- The upright of a loop handle by which an operator steers a balanced load.
- Datum: centreline of the 30 mm square stainless tube that carries the handle at its upper end; heights downward.
- Two side loops of 25 mm steel tube join it left and right, each at 24 mm and again at 789 mm.
- A 30 mm square brace meets its front at 441 mm, at 45 degrees.
- A stainless control plate, 180 x 70 mm, sits on its back at 649 mm.
- The load's top face is at 941 mm.
- Hand force: up to 500 N at the lower end of the loops.
- Water and dirt must stay out of it.
- 150 a year.

Everything joins this piece at right angles or on a flat, so a square tube is the natural choice: each neighbour is welded to a plain face. It is 40 x 40 x 2 mm in stainless steel 304, like the carrying tube and the control plate, and stays unpainted.

Below the brace it is a cantilever of 348 mm. With 500 N at the end that makes 174,000 Nmm, or about 50 MPa in the section.

The tube is sawn square to 828 mm. It stands 4 mm above the carrying tube and 7.5 mm below the lower loop ends, which leaves room for the welds, and it ends 132 mm above the load. Stock plugs for 40 mm tube close both ends. It needs no holes.

The part in CadQuery (millimetres):

```python
"""Handle spine. Its lower end is z = 0 and z runs upward; the carrying tube's centreline lies at z = 809.
OUTRIGGER_Z and HANDLE_BOTTOM are heights from a face higher up on the machine."""

import cadquery as cq

OUTRIGGER = 40
OUTRIGGER_Z = -642
HANDLE_BOTTOM = -1430
HANDLE_WALL = 2


def box_section(a, b, wall, length):
    """A cold-formed hollow section, with corner radii as in EN 10219."""
    outer = cq.Workplane("XY").rect(a, b).extrude(length).edges("|Z").fillet(2 * wall)
    inner = cq.Workplane("XY").rect(a - 2 * wall, b - 2 * wall).extrude(length).edges("|Z").fillet(wall)
    return outer.cut(inner)


SPINE_TOP, SPINE_BOTTOM = OUTRIGGER_Z + OUTRIGGER / 2, HANDLE_BOTTOM - OUTRIGGER / 2
side = OUTRIGGER
wall = HANDLE_WALL
length = SPINE_TOP - SPINE_BOTTOM

result = box_section(side, side, wall, length)
```
